Job: hold a small pump down in its saddle on the back of a spraying drone's tank, and let a mechanic take it out with a screwdriver or key.

The pump's body is a plastic cylinder of 48 mm diameter where you grip it, free over 30 mm of length. Its axis is the datum. A nylon saddle supports the half that faces the tank. The saddle's two flat lands lie either side of the pump, 0.5 mm short of the axis plane. The lower one is 13 mm wide and reaches 39.5 mm from the axis; the upper one is a boss 8.5 mm across, centred 33 mm from the axis. Both have enough depth for a screw.

Pump and motor weigh about 0.4 kg; a hard landing at 5 g makes that 20 N. The motor's reaction is at most 0.25 N m. Water and chemicals drip here. One strap per pump, two pumps per aircraft: 60,000 a year.

With 20 N to hold, stiffness and a sure grip matter more than strength. The strap is a half ring with an ear at each end, moulded in PA6-GF30.

The ring is 12 mm wide and 3 mm thick, with an inside radius of 24 mm to match the pump. Its ears are 4 mm thick and end on the axis plane. The saddle's lands stop 0.5 mm lower, so the screws pull the ring onto the pump before the ears can bottom. That friction also holds the motor's 0.25 N m: at 24 mm radius it is only about 10 N.

Each ear has a 4.6 mm hole, 33 mm from the axis, for a 4.2 mm tapping screw into the nylon saddle. The ring's edges taper slightly. Nothing is undercut, so a plain two-part mould makes it.

The screws pull open the corner where each ear meets the ring's outside, and glass-filled nylon cracks from such a corner if it is sharp. Both corners therefore have a radius of 1.5 mm; the screw's 8 mm head leaves 2.3 mm for it.

The part in build123d (millimetres):

```python
"""Pump strap."""

import math
from build123d import *

SIDES = (1, -1)
STRAP_W = 12
STRAP_SCREW = 33
LANTERN_D = 48
ADD = Mode.ADD
CUT = Mode.SUBTRACT
ASIDE = Mode.PRIVATE
HERE = Location()
ALONG_X, FACING = Plane.YZ.location, Plane.XZ.location  # sketches in (y, z) drawn out along +x, and in (x, z) along -y
Z = Vector(0, 0, 1)


def sin(angle):
    return math.sin(math.radians(angle))


def tan(angle):
    return math.tan(math.radians(angle))


def point(frame, *xyz):
    return (frame * Pos(*xyz)).position


def way(frame, direction):
    return point(frame, *direction) - frame.position


def rect(x0, x1, y0, y1, r=0):
    return [(x0, y0, r), (x1, y0, r), (x1, y1, r), (x0, y1, r)]


def about_x(half):
    """An outline from its half on one side of the x axis."""
    return half + [(p[0], -p[1], *p[2:]) for p in half[::-1] if p[1]]


def corners(points):
    """Each corner of an outline, with its radius and the directions to its two neighbours."""
    spots = [Vector(*p[:2]) for p in points]
    return [(b, p[2] if len(p) > 2 else 0, (a - b).normalized(), (c - b).normalized())
            for p, a, b, c in zip(points, spots[-1:] + spots, spots, spots[1:] + spots)]


def sketch(points):
    """The face inside corners (x, y) or (x, y, radius)."""
    turns, edges = [], []
    for at, r, u, v in corners(points):
        half = u.get_angle(v) / 2
        turns.append((at + u * (r / tan(half)), at + (u + v).normalized() * (r / sin(half) - r), at + v * (r / tan(half))) if r else (at,))
    for turn, following in zip(turns, turns[1:] + turns):
        if len(turn) > 1:
            edges.append(Edge.make_three_point_arc(*turn))
        if (turn[-1] - following[0]).length > 1e-6:
            edges.append(Edge.make_line(turn[-1], following[0]))
    return Face(Wire(edges))


def inset(points, by):
    """The same outline, moved inward."""
    sense = math.copysign(1, sum(a[0] * b[1] - a[1] * b[0] for a, b in zip(points, points[1:] + points)))
    moved = []
    for at, r, u, v in corners(points):
        bend = sense * v.cross(u).Z
        at += (u + v) * (by / bend)
        moved.append((at.X, at.Y, max(r - by * math.copysign(1, bend), 0.3) if r else 0))
    return moved


def pad(points, z0, z1, draft=0, at=HERE, mode=ADD, shift=(0, 0)):
    """An outline drawn out from z0 to z1, narrowing by the draft."""
    first = at * Pos(0, 0, z0) * sketch(points)
    if not draft:
        return extrude(first, z1 - z0, dir=way(at, Z), mode=mode)
    return loft([first, at * Pos(*shift, z1) * sketch(inset(points, abs(z1 - z0) * tan(draft)))], ruled=True, mode=mode)


def spun(profile, at=HERE, mode=ADD):
    """A profile of (radius, z) corners, revolved about z."""
    return revolve(at * FACING * sketch(profile), Axis(at.position, way(at, Z)), mode=mode)


def post(d, z0, z1, draft=0, at=HERE, mode=ADD, spots=((0, 0),)):
    """Round bosses or holes, d across at z0."""
    top = d / 2 - abs(z1 - z0) * tan(draft)
    one = spun([(0, z0), (d / 2, z0), (top, z1), (0, z1)], mode=ASIDE)
    return pattern(one, [at * Pos(*spot) for spot in spots], mode)


def pattern(shape, places, mode=ADD):
    copies = [place * solid for place in places for solid in shape.solids()]
    return Part(copies) if mode == ASIDE else add(copies, mode=mode)


r = LANTERN_D / 2
with BuildPart() as strap:
    spun(about_x([(r + 3, STRAP_W / 2 - 0.6), (r, STRAP_W / 2)]), ALONG_X * Rot(0, 0, -90))
    split(bisect_by=Plane.XY, keep=Keep.TOP)
    for s in SIDES:
        pad(rect(-5.3, 5.3, *sorted((s * (r + 1), s * (STRAP_SCREW + 7))), 1), 0, 4, 2)
        # A radius of 1.5 where the screws pull on the corner between ear and ring; it sinks into both by a hair, so that they fuse
        pad([(s * (r + 2.43), 5.46), (s * (r + 2.72), 3.985, 1.5), (s * (r + 4.4), 3.985), (s * (r + 2), 3)], -5.1, 5.1, at=ALONG_X)
    post(4.6, 4, 0, -1, mode=CUT, spots=[(0, s * STRAP_SCREW) for s in SIDES])

result = strap.part
```
